The turning hub of a column robot needs one projection that ends its swivel in both directions.

- The hub is 6061 aluminium. Its flange is 34 mm thick where the part sits, 97 mm from the axis, and its top face must stay closed.
- Two rubber dampers, 21 mm across, wait in the part's path. Their centres are 18 mm below the flange.
- Either damper may push sideways with 2 kN.
- An M8 inductive switch with a range of 2 mm looks up at the part as it passes, and takes it as the reference. Its face is 25 mm below the flange.
- A belt runs inside a radius of 78 mm.
- 30 are needed a year.

I choose a round pin, pressed into the flange from below. It meets both dampers alike and has no thread to loosen.

The switch sets the length: 24 mm below the flange leaves a gap of 1 mm. With 26 mm in the hub the pin is 50 mm long, and 8 mm of flange stays closed above it.

At 16 mm diameter, 2 kN on an 18 mm lever bends it with 36 N m, or 90 MPa. The softer aluminium matters more: the push loads the edge of the hole with about 39 MPa, on top of about 110 MPa from the press fit. Together that is about 150 MPa, and with the hoop tension round the hole up to 260 MPa of equivalent stress. 6061-T6 yields at about 276 MPa, so it holds, but with little to spare.

The pin is ground to 16.04 mm for a 16 mm hole, and 1 mm chamfers lead it in. The hole is closed above, so a fully round pin would trap air and oil and might stop short, and 1 mm short is enough to touch the switch. A flat 0.3 mm deep along the pin's whole length lets them out. The pin is pressed in with this flat toward the hub's axis, away from both dampers. 42CrMo4 bright bar keeps its shape under repeated blows. It is faced, chamfered, ground, given its flat and blackened.

The part in CadQuery (millimetres):

```python
"""Stop pin, upright as it sits in the hub: z = 0 is its lower end, 24 mm below the flange."""

import cadquery as cq

STOP_PIN_D = 16
STOP_PIN_L = 50
STOP_PIN_PRESS = 0.04
STOP_PIN_FLAT = 0.3  # depth of the flat that lets air and oil out of the closed hole

r = (STOP_PIN_D + STOP_PIN_PRESS) / 2
pin = cq.Workplane("XY").circle(r).extrude(STOP_PIN_L).edges("%CIRCLE").chamfer(1)

flat = (
    cq.Workplane("XY")
    .box(2 * STOP_PIN_FLAT, STOP_PIN_D, STOP_PIN_L)
    .translate((-r, 0, STOP_PIN_L / 2))  # the hub's axis lies toward -x
)

result = pin.cut(flat)
```
